The squeegee of a floor scrubber trails on an arm that swings 38° each way, and its beam also rocks by 2°; each of these two joints is an 18 mm stainless stud turning in a steel boss, lined by a pair of these bushes, one pressed in from each end. The boss is 30 mm square and 39.5 long with a reamed 22 mm bore, and 45 mm lie between the arm's face and the clip on the stud's end, which the bushes must also keep off the boss. The worst load is the raised squeegee, 25 N m across the stud, in dirty water with detergent and no greasing; 400 a year.

Acetal runs dry on stainless steel and hardly swells in water, so the joint needs no grease. At this number the bush is turned and bored from rod in one chucking, which keeps bore and outside true to each other.

It is 14 mm long in the boss, so the pair's centres lie 25.5 mm apart. The 25 N m then puts about 980 N on each, or 980 / (18 × 14) = 3.9 MPa.

The outside is 22.07 mm for a light press. The bore is turned to 18.2 because pressing closes it by about the same 0.07. A flange of 30 × 2.5 mm covers the boss's end and takes the thrust: 45 − 39.5 − 2 × 2.5 leaves 0.5 mm of end play. A small chamfer leads the bush into its seat.

The model, in OpenSCAD:

```openscad
// Swing bush.

$fn = 96;

BUSH_FLANGE = 2.5;
STUD_D = 18;
STUD_BUSH_D = 22;

// The half section (radius, z) of a bush.
module bush_profile(bore, d, length, play) {
    r = d / 2 + 0.035;  // pressed into a reamed seat, which closes the bore by the interference
    inner = (bore + play) / 2;
    polygon([
        [inner, -length],
        [r - 0.5, -length],
        [r, 0.5 - length],
        [r, 0],
        [d / 2 + 4, 0],
        [d / 2 + 4, BUSH_FLANGE],
        [inner, BUSH_FLANGE]
    ]);
}

rotate_extrude()
    bush_profile(STUD_D, STUD_BUSH_D, 14, 0.2);
```
